On a field robot, two cables cross the top of a steel beam on each side and must be held there before they hang free to a moving tool. The beam is a welded tube 80 mm wide from front to back and 100 mm high with a 4 mm wall, coated after welding. Measured from the robot's middle, the cables cross at 311 mm (5 mm cable) and 343 mm (9 mm cable). Each sits in a bought P-clip with a foot 10 mm wide and 3 mm thick; the M4 screw, 10 mm long, stands 13 mm nearer the robot's middle than its cable. Design what the clips are screwed to. It sees only the cables' tug, plus rain and mud, and 24 are needed a year.

The obvious fixing is a blind rivet nut in the beam, but the common M4 type grips sheet up to 3 mm and this wall is 4. I weld on a small pad with its own threads, and the beam's top stays undrilled.

It is a 64 × 20 mm rectangle laser-cut from 10 mm mild steel, so it welds to the beam and is coated with it, its threads masked. After the clip's 3 mm foot, a 10 mm screw reaches 7 mm into the pad and stops short of the beam. The two M4 holes are tapped right through, 32 mm apart like the cables. Both clips' feet lie within the 64 mm length. The 20 mm width leaves 5 mm on each side of a foot, which keeps the clip off the weld. Corners are rounded by 3 mm.

The part in OpenSCAD (millimetres):

```openscad
// Clip pad. Its origin is the middle of its underside, 322 from the robot's middle; x points outward from there on either side, and z up.

$fn = 96;

CLIP_PAD = [64, 20, 10];
CLIP_PAD_SCREWS = [-24, 8];
eps = 0.01;

module bore(d, depth) {
    translate([0, 0, -eps])
        cylinder(d = d, h = depth + 2 * eps);
}

module plate(length, width, t, r = 3) {
    linear_extrude(t)
        offset(r)
            square([length - 2 * r, width - 2 * r], center = true);
}

module clip_pad() {
    difference() {
        plate(CLIP_PAD[0], CLIP_PAD[1], CLIP_PAD[2]);
        for (x = CLIP_PAD_SCREWS)
            translate([x, 0, 0])
                bore(4, CLIP_PAD[2]);
    }
}

clip_pad();
```
